- Sits between a rail's runner block and the plate that the block carries. It makes up a gap of nominally 0.5 mm, which differs a little from block to block, so that a long arm on the plate runs square.
- Runner block: steel body 58 x 48 mm on top, with four M6 threads on a 35 x 35 mm square. Its plastic end caps lie lower than the steel.
- At two of the four blocks, a dowel in the plate bears against the side of the 48 mm-wide block. It must touch the block, not this piece.
- Load: about 0.35 kN pressing or pulling per block at rest and 0.9 kN in hard braking, plus the screws' clamping force.
- Must not settle or rust under load over the years.
- 160 a year, indoors.

Squareness is set here once and has to last, so the piece must be hard, flat and of known thickness. Plastic or paper shims would creep under the screws. Stainless 304 shim stock comes rolled to close thickness and doesn't rust between the faces. Nominal is 0.5 mm, and the fitter picks the thickness each block needs from the same outline.

It covers the steel top of the block almost completely, 58 x 47 mm, so the clamping force passes straight through and the plate isn't bent over an edge. The width stays 0.5 mm inside the block on each side, which leaves the dowels bearing on the block alone. Four 6.6 mm holes on the 35 mm square clear the M6 screws, and the corners are rounded to 2 mm.

Laser cutting needs no tool, so any thickness can be cut from the same file. Tumbling takes off the burr, which would otherwise spoil the thickness.

The part in FreeCAD (millimetres):

```python
"""Block spacer. A shim between a runner block's top and the plate, picked by its thickness so that the arm on the plate runs square."""

import FreeCAD as App
import Part
from FreeCAD import Vector

RAIL_25 = dict(block_w=48, steel=58, holes=35, thread=6)
WELD_STOCK = 0.5
CLEARANCE = {2: 2.4, 3: 3.4, 4: 4.5, 5: 5.5, 6: 6.6, 8: 9, 10: 11, 12: 13.5, 16: 17.5, 20: 22}

length = RAIL_25["steel"]
width = RAIL_25["block_w"] - 1
spacer = Part.makeBox(length, width, WELD_STOCK, Vector(-length / 2, -width / 2, 0))
corners = [e for e in spacer.Edges if e.BoundBox.ZLength > WELD_STOCK / 2]
spacer = spacer.makeFillet(2, corners)

pitch = RAIL_25["holes"] / 2
for x in (-pitch, pitch):
    for y in (-pitch, pitch):
        hole = Part.makeCylinder(CLEARANCE[RAIL_25["thread"]] / 2, WELD_STOCK + 2, Vector(x, y, -1))
        spacer = spacer.cut(hole)

result = spacer
Part.show(result)
```
